We need a guide that slides inside an actuator's tube, keeps the drive nut from turning and supports the rod's inner end.

The tube is anodised aluminium with a 50 mm square bore and 5.3 mm corner radii. The bronze nut sits on its axis. From the nut's rear face, a hexagon 35 mm across flats runs for 20 mm, with two corners pointing at the tube's side walls; a 32 mm round nose follows. A circlip on the nose has its rear face at 23 mm.

Outside the tube, sensor slots with 23.4 mm mouths are centred on both sides and underneath. Each needs a 4 × 8 mm bar magnet below it, as near the wall as possible. The nut's torque reaches 7.5 N m. Speed is 13 mm/s, greased, from −25 to 65 °C. Volume is 8,000 a year.

Acetal slides well on anodised aluminium and moulds to shape at this volume.

The corners of the tube are the best place to take torque. Four lobes of 10.2 mm sit on the centres of the corner radii and clear the walls by 0.2 mm. With a 19.7 mm lever, 7.5 N m puts about 95 N on each.

A hexagonal sleeve with walls of about 2.3 mm joins them. Its pocket is 20 mm deep, and a 3 mm floor lies between the nut's hexagon and the circlip. The lobes are cored from the front to keep the walls even, and the draft is 0.5°.

The magnets press into 3.9 mm holes from the rear. On the sides, a magnet on the centreline would break into the pocket's corner, so those two sit 7.5 mm lower, where the hexagon falls away and the slot's mouth still covers them. Their bosses clear the tube by 0.4 mm.

CAD program (CadQuery, mm):

```python
"""Nut guide. Its four lobes run in the corners of the tube; they carry the rod's inner end and keep the nut from turning."""

import math

import cadquery as cq

TUBE_BORE = 50
TUBE_BORE_R = 5.3
NUT_AF = 35
NUT_HEX_L = 20
NUT_NOSE_D = 32
GUIDE_L, GUIDE_WALL, GUIDE_LOBE_D = 23, 2.2, 10.2
MAGNET_D, MAGNET_L, MAGNETS = 4, 8, [(21.1, -7.5), (-21.1, -7.5), (0, -21.1)]  # one under each sensor slot


def corners(x, y):
    return [(x, y), (-x, y), (-x, -y), (x, -y)]


LOBES = corners(*[TUBE_BORE / 2 - TUBE_BORE_R] * 2)


def discs(d, places=((0, 0),), z=0):
    """Circles on the level z, for bosses and holes."""
    return cq.Workplane(origin=(0, 0, z)).pushPoints(places).circle(d / 2)


def hexagon(af):
    """Hexagon of the width af across flats, with a corner on +x."""
    return cq.Workplane().polygon(6, af / math.cos(math.pi / 6))


# A thin plate gives the joined outline, which is then extruded with draft
plate = hexagon(NUT_AF + 2 * (0.3 + GUIDE_WALL)).extrude(-1)
for angle in (45, -45):
    web = cq.Workplane().transformed(rotate=(0, 0, angle)).rect(NUT_AF + 14, 2 * GUIDE_WALL)
    plate = plate.union(web.extrude(-1))
plate = plate.union(discs(GUIDE_LOBE_D, LOBES).extrude(-1))
for x, y in MAGNETS:
    boss = (
        cq.Workplane(origin=(0.8 * x, 0.8 * y, 0))
        .transformed(rotate=(0, 0, math.degrees(math.atan2(y, x))))
        .slot2D(0.4 * math.hypot(x, y) + MAGNET_D + 3, MAGNET_D + 3)
    )
    plate = plate.union(boss.extrude(-1))

outline = plate.faces(">Z").wires().val()

result = (
    cq.Workplane(obj=outline)
    .toPending()
    .extrude(GUIDE_L, taper=0.5)
    .cut(hexagon(NUT_AF + 2 * 0.22).extrude(NUT_HEX_L, taper=0.5))
    .cut(discs(NUT_NOSE_D + 0.3).extrude(GUIDE_L))
    .cut(discs(GUIDE_LOBE_D - 2 * GUIDE_WALL, LOBES, GUIDE_L).extrude(GUIDE_WALL - GUIDE_L, taper=0.5))
    .cut(discs(MAGNET_D - 0.1, MAGNETS).extrude(MAGNET_L))
    .cut(discs(MAGNET_D - 0.6, MAGNETS, GUIDE_L).extrude(MAGNET_L + GUIDE_WALL - GUIDE_L, taper=0.5))
)
```
